Walls and people must be kept from the blade tips of a small indoor drone. One shield surrounds each rotor. Datum: motor axis on the frame plate's face, x toward the drone's middle, y toward the neighbouring rotor, z toward the propeller.

- The motor, 28.6 mm across, has four M3 threads, 4 mm deep, on a 16 mm circle at 75° and every 90° on. M3 x 10 screws come through the 3 mm plate. Its leads leave at 30°.
- The propeller is 127 mm across. Its 6.5 mm thick hub sits 19.5 mm above the motor's underside.
- Two M3 posts, 5 mm across and 25 mm tall, stand 72.5 mm from the axis at 51° and 88°. No frame lies under the rim from 100° to 335°.
- At the propeller's height, other parts stay outside a 144 mm circle, except at the posts.
- A 30 N push from the side must not bring it into the blades. On half the rotors, lift bends the blades toward the plate.
- 1,200 a year.

At 1,200 a year, a mould pays for a shape with curved struts, and glass-filled nylon gives stiffness at low mass.

The ring is 135 mm inside and 141 outside, so blade tips clear it by 4 mm. It runs from z = 25 to 33, around the blades. Bosses 5 mm tall rest on the two posts. Struts at 172°, 235° and 340° carry the rest, and leave the side of the motor leads open.

Each strut stays low under the blades, then rises steeply outside them to the ring, which keeps it 3.4 mm away at rest. It widens to 9 mm at the ring to spread the load. I estimate that a strut meets bent blades at about 37 N in the worst manoeuvre; this needs a test.

The hub is 4 mm thick and clamped under the motor, which leaves 3 mm of screw in the thread. The ring's outside drafts 1° each way from a parting at z = 30.

CAD program (build123d, mm):

```python
"""Guard."""

import math
from build123d import *

post_h = 25
m3_free = 3.4
arm_angle = 30
shaft_clear = 7
ring_od, ring_id, ring_h, draft = 141, 135, 8, 1
ring_top = post_h + ring_h
hub_r, hub_t = 15, 4
strut_angles = (172, 235, 340)
strut_rows = [(11, 2, 7, 3.5), (16, 2.2, 7, 3.7), (22, 3.4, 6.4, 4.2), (31, 5.8, 5.8, 4.3), (41, 9.3, 5.6, 4.3), (51, 13.4, 5.6, 4.2), (59, 17, 5.6, 4), (64.5, 20, 6, 3.4), (67.8, 24, 7.6, 2.7), (69, 27.6, 9, 1.6)]  # radius, height, width, thickness
guard_post_r, guard_post_angles, boss_d, boss_h, head_room, guard_blend = 72.5, (88, 51), 8.4, 5, 6.2, 1.5
guard_parting = post_h + boss_h
motor_pcd = 16  # four M3 on the 16 mm motor pattern


def polar(r, angle):
    return r * math.cos(math.radians(angle)), r * math.sin(math.radians(angle))


def turned(profile):
    """The half section of a round piece, from (radius, z) points."""
    with BuildSketch(Plane.XZ) as sketch:
        with BuildLine():
            Polyline(*profile, close=True)
        make_face()
    return sketch.sketch


guard_posts = [polar(guard_post_r, a) for a in guard_post_angles]
motor_holes = [polar(motor_pcd / 2, arm_angle + 45 + 90 * k) for k in range(4)]


def strut_sections(angle):
    """Oval sections square to a strut's line."""
    faces = []
    for k, (r, z, width, thick) in enumerate(strut_rows):
        before, after = strut_rows[max(k - 1, 0)], strut_rows[min(k + 1, len(strut_rows) - 1)]
        plane = Plane((*polar(r, angle), z), x_dir=(*polar(1, angle + 90), 0), z_dir=(*polar(after[0] - before[0], angle), after[1] - before[1]))
        with BuildSketch(plane) as section:
            with BuildLine():
                Spline(*[(width / 2 * u, thick / 2 * v) for u, v in (polar(1, 90 + 45 * i) for i in range(8))], periodic=True)
            make_face()
        faces.append(section.sketch)
    return faces


def ring_outline(z):
    """The ring's outside at z, drafted from the parting, and blended into its two bosses."""
    inset = (guard_parting - z) * math.tan(math.radians(draft))
    with BuildSketch(Plane.XY.offset(z)) as outline:
        Circle(ring_od / 2 - inset)
        with Locations(*guard_posts):
            Circle(boss_d / 2 - inset)
        fillet([v for v in outline.vertices() if abs(math.hypot(v.X, v.Y) - ring_od / 2 + inset) < 0.01 and abs(v.Y) > 1], guard_blend + inset)
    return outline.sketch


lean, inner, outer = math.tan(math.radians(draft)), ring_id / 2, ring_od / 2
with BuildPart() as guard:
    loft([ring_outline(guard_parting), ring_outline(post_h)], ruled=True)
    with Locations((0, 0, guard_parting)):
        Cone(outer, outer - lean * (ring_h - boss_h), ring_h - boss_h, align=(Align.CENTER, Align.CENTER, Align.MIN))
    with Locations((0, 0, post_h)):
        Cone(inner, inner + lean * ring_h, ring_h, align=(Align.CENTER, Align.CENTER, Align.MIN), mode=Mode.SUBTRACT)
    revolve(turned([(0, 0), (hub_r - 0.1, 0), (hub_r, hub_t / 2), (hub_r - 0.1, hub_t), (0, hub_t)]), Axis.Z)
    for angle in strut_angles:
        loft(strut_sections(angle))
    with BuildSketch():
        Circle(shaft_clear / 2)
        with Locations(*motor_holes, *guard_posts):
            Circle(m3_free / 2)
    extrude(amount=ring_top, mode=Mode.SUBTRACT)
    with Locations(*[(x, y, ring_top) for x, y in guard_posts]):
        Hole(head_room / 2, ring_h - boss_h)

result = guard.part
```
